Please design the earth contact that serves both sockets of a twin CEE 7/3 block. It takes plugs for years indoors and must carry a fault current. It is fixed under the recess floors.

Datum: underside of the floor, which is 2 thick; the sockets' face is 19.5 above. Socket centres are 41 apart in a column, and their earth axes stand at 45° to it. A plug's earth contacts are 32 across. On the earth axis, slots pass the floor 3.3 wide, from 14.8 to 19 out, and widen above it to 21 out. The floor has 2.6 holes at 12 out on one side and 10 on the other.

Live pins, 4.8 across, pass 9.5 either side on the other axis: stay 3 clear. A 4.2 axle turns in each centre. The lead's 4.8 × 0.8 push-on connector joins behind a cover whose back is 24 below; its slot lies 7.1 beside the centre line and 38 from the block's middle. Yearly need: 100,000.

One piece for both sockets avoids a joint in the earth path. It is phosphor bronze, 0.8 thick, stamped, formed and nickel plated: it conducts, springs and resists tarnish.

A flat bar lies under each socket on the earth axis, held by two rivets through the floor holes. A 4 wide link joins the bars. Round the axle the bar widens to 8.2, which leaves exactly 3 to the pins.

Four fingers, 2.8 wide, rise through the slots. Their crests stand 13 above the floor's underside, and a plug spreads each by 0.85. I estimate 6.5 to 8 N, to be tested. At 8 N the root sees 8 × 13 / (2.8 × 0.8² / 6) = 350 MPa, which calls for spring temper. The tips lean outwards to lead the plug in, and taper.

The tab bends down at one end, 4.8 × 0.8, with a detent hole for the connector. Inside bends are two thicknesses, and three at the tab.

CAD program (CadQuery, mm):

```python
"""Earth strip. z = 0 lies 17.5 above the floor's underside, which is at UNDER_Z, and 2 below the sockets' face."""

from math import atan2, cos, degrees, hypot, radians, sin
import cadquery as cq

FLANGE_T = 2
SOCKET_PITCH = 41
SOCKET_TURN = 135
RECESS_H = 17.5
AXLE_HOLE = 4.5
FINGER_W = 2.8
FINGER_TIP = (1.6, 3.5)
RIVET_R = (12, -10)
RIVET_D = 2.5
CUP_FLOOR = 2
RECESS_Z = FLANGE_T - RECESS_H
UNDER_Z = RECESS_Z - CUP_FLOOR
TAB_END_Z = RECESS_Z - 34
EARTH_T = 0.8
STRIP_W = 6
TAB_W = 4.8
TIP_R = 1.2
DETENT = (1.4, 3.4)
BEND, TAB_BEND = 2, 3  # inside radii in thicknesses; the tabs are bent along the strip's grain
FINGER = [(18.5, UNDER_Z - EARTH_T / 2), (18.5, -13.5), (15.3, -4.5), (18.3, -0.7)]  # middle line: root, knee, crest, tip
EARTH_TAB_Y = 38
SOCKET_Y = (-SOCKET_PITCH / 2, SOCKET_PITCH / 2)


def upright(y, heading):
    """The upright plane through (0, y) whose x points along heading."""
    a = radians(heading)
    return cq.Plane(origin=(0, y, 0), xDir=(cos(a), sin(a), 0), normal=(sin(a), -cos(a), 0))


def socket_frames(z=0):
    """Each socket's own frame: x along its pins, y along its earth fingers."""
    a = radians(SOCKET_TURN)
    return [cq.Plane(origin=(0, y, z), xDir=(cos(a), sin(a), 0), normal=(0, 0, 1)) for y in SOCKET_Y]


EARTH_TAB = (-RIVET_R[1] * sin(radians(SOCKET_TURN)), EARTH_TAB_Y)


def strip(points, plane, width, t, bend=BEND):
    """A strip, t thick, along a middle line in the plane."""
    corners = [plane.toWorldCoords(p) for p in points]
    path = cq.Wire.makePolygon(corners).fillet((bend + 0.5) * t)
    start = cq.Plane(origin=corners[0], xDir=plane.zDir, normal=corners[1] - corners[0])
    return cq.Workplane(start).rect(width, t).sweep(cq.Workplane(obj=path))


def finger(line, plane):
    """An earth finger, whose tip tapers to FINGER_TIP (width, length)."""
    before, end = [plane.toWorldCoords(p) for p in line[-2:]]
    tip = cq.Plane(origin=end, xDir=plane.zDir, normal=plane.zDir.cross(end - before))
    w, length = FINGER_TIP
    body = strip(line, plane, FINGER_W, EARTH_T)
    for side in (1, -1):
        body = body.cut(
            cq.Workplane(tip)
            .polyline([(side * w / 2, 0), (side * FINGER_W / 2, -length), (side * FINGER_W / 2, 0)])
            .close()
            .extrude(EARTH_T, both=True)
        )
    return body


def push_on_tab(line, x, t):
    """A tab that is bent down at the end of a strip, with the hole that its receptacle's detent drops into."""
    y, z = line[-1]
    hole = cq.Workplane("XZ", origin=(x, y, z + DETENT[1])).circle(DETENT[0] / 2).extrude(t, both=True)
    return (
        strip(line, cq.Plane.named("YZ", origin=(x, 0, 0)), TAB_W, t, TAB_BEND)
        .faces("<Z")
        .edges("|Y")
        .fillet(TIP_R)
        .cut(hole)
    )


def rivet_points():
    return [frame.toWorldCoords((0, y, 0)).toTuple()[:2] for frame in socket_frames() for y in RIVET_R]


def link(a, b, w):
    """A flat bar, w wide, with round ends about a and b."""
    dx, dy = b[0] - a[0], b[1] - a[1]
    return (
        cq.Workplane("XY", origin=((a[0] + b[0]) / 2, (a[1] + b[1]) / 2, UNDER_Z))
        .slot2D(hypot(dx, dy) + w, w, degrees(atan2(dy, dx)))
        .extrude(-EARTH_T)
    )


def earth_plate():
    """The part of the earth strip that stays flat: a bar under each socket, their link, and the tab's stem."""
    rivets = rivet_points()
    sockets = [(0, y) for y in SOCKET_Y]
    under = cq.Workplane("XY", origin=(0, 0, UNDER_Z))
    plate = under.pushPoints(sockets).circle(4.1).extrude(-EARTH_T)  # 3 clear of a plug's pins
    for frame in socket_frames(UNDER_Z):
        plate = plate.union(
            cq.Workplane(frame).slot2D(2 * RIVET_R[0] + STRIP_W, STRIP_W, 90).extrude(-EARTH_T)
        )
    for a, b, w in ((rivets[1], rivets[2], 4), (rivets[3], (EARTH_TAB[0], EARTH_TAB_Y - 6), TAB_W)):
        plate = plate.union(link(a, b, w))
    return (
        plate
        .cut(under.pushPoints(sockets).circle(AXLE_HOLE / 2 + 0.05).extrude(-EARTH_T))
        .cut(under.pushPoints(rivets).circle(RIVET_D / 2 + 0.1).extrude(-EARTH_T))
    )


def earth_fingers():
    """Heading and middle line of a socket's two fingers."""
    return [(SOCKET_TURN + turn, [(RIVET_R[0] + 2, FINGER[0][1]), *FINGER]) for turn in (90, -90)]


def earth_tab():
    return [(EARTH_TAB_Y - 6, FINGER[0][1]), (EARTH_TAB_Y, FINGER[0][1]), (EARTH_TAB_Y, TAB_END_Z)]


part = earth_plate()
for y in SOCKET_Y:
    for heading, line in earth_fingers():
        part = part.union(finger(line, upright(y, heading)))
part = part.union(push_on_tab(earth_tab(), EARTH_TAB[0], EARTH_T))

result = part
```
